The tail light of our small quadcopter has its LEDs lying on the main board, shining straight up, while the pilot looks from behind. Your part has to close the tail window and bring the light out through it.

Datum in mm: x tailward, z up from the floor, y from the centreline. LEDs at (26.6, ±5.8); keep everything over them above z 28.8. The board's top is z 27.3, its underside z 26.5, and it ends at x 28.2. The tail wall's outside is at x 30.4 at z 33 and leans outward by 8° below; it is 1.0 thick. The window in it has two lobes. Half its outline, as (y, z): (7.2, 31.5), (7.2, 29.9), (6.6, 29.4), (4.6, 29.4), (3, 30.6); the other half mirrors it.

It goes in from inside the upper shell and stays for good. 100,000 a year. Seen unlit, it should look dark.

Light that arrives from below has to leave tailward, so each LED gets a small prism, 2.6 mm wide, with a 45° face above it. In PC, light striking a face at more than about 39° is reflected completely, so the slope works as a mirror without any coating. It rises from z 29.4 to 31.5, centred over the LED, and sends the light into one lobe of the window. An LED also shines aslant, though: rays that leave it leaning more than about 9° toward the nose meet the slope at under 39°, and part of their light is lost through it.

Prisms, window and flange are one moulding in dark red PC, which saves separate light guides and their alignment. The raised window fills the two-lobed opening with 0.05 mm of room all round.

Behind it, a flange 15.8 mm wide rests against the inside of the wall and gives a face for cement. Its back follows the wall's lean. Its front face at x 28.3 is only 0.1 mm from the board's end, and the board can shift by 0.15 mm on its screws (1.2 mm screws in 1.5 mm holes). A flange that reached down past the board could land on it as the shells close, so the lower edge stops at z 27.6, which is 0.3 mm above the board. The piece is drawn from the mould along x, the line of sight, so window, flange and prisms all come out without slides.

CAD program (CadQuery, mm):

```python
"""Tail lens."""

import math
import cadquery as cq

WALL = 1.0
EDGE_Z = 33
TAIL_X = 30.4
TAIL_DRAFT = 8
TAIL_WINDOW = [(7.2, 31.5), (7.2, 29.9), (6.6, 29.4), (4.6, 29.4), (3, 30.6)]
TAIL_LENS_X, TAIL_LENS_HALF, TAIL_LENS_TOP = 28.3, 7.9, 31.8
TAIL_LED, PRISM_W, PRISM_Z = (26.6, 5.8), 2.6, (28.8, 29.4, 31.5)  # its underside, and the foot and top of its mirror
BOARD_TOP = 27.3


def about_z(half):
    return [*half, *((-y, z) for y, z in reversed(half))]


def tail_inside(z):
    """The x of the drafted tail wall's inner face, with clearance."""
    return TAIL_X - (WALL + 0.02) + (EDGE_Z - z) * math.tan(math.radians(TAIL_DRAFT))


# It ends above the board, which can shift on its screws
bottom = BOARD_TOP + 0.3
flange = (
    cq.Workplane("XZ")
    .polyline([
        (TAIL_LENS_X, bottom),
        (tail_inside(bottom), bottom),
        (tail_inside(TAIL_LENS_TOP), TAIL_LENS_TOP),
        (TAIL_LENS_X, TAIL_LENS_TOP),
    ])
    .close()
    .extrude(TAIL_LENS_HALF, both=True)
)

# its slope turns the light of the LED beneath into the window's lobe
(x, y), (under, foot, top) = TAIL_LED, PRISM_Z
front, back = x - (top - foot) / 2, x + (top - foot) / 2
prism = (
    cq.Workplane("XZ", origin=(0, y, 0))
    .polyline([
        (front, under + 0.1),
        (front, foot),
        (back, top),
        (TAIL_LENS_X + 0.2, top + 0.05),
        (TAIL_LENS_X + 0.2, under),
    ])
    .close()
    .extrude(PRISM_W / 2, both=True)
)

lens = (
    cq.Workplane("YZ", origin=(TAIL_LENS_X, 0, 0))
    .polyline(about_z(TAIL_WINDOW))
    .close()
    .offset2D(-0.05, "intersection")
    .extrude(TAIL_X - TAIL_LENS_X)
    .union(flange)
    .union(prism)
    .union(prism.mirror("XZ"))
)

result = lens
```
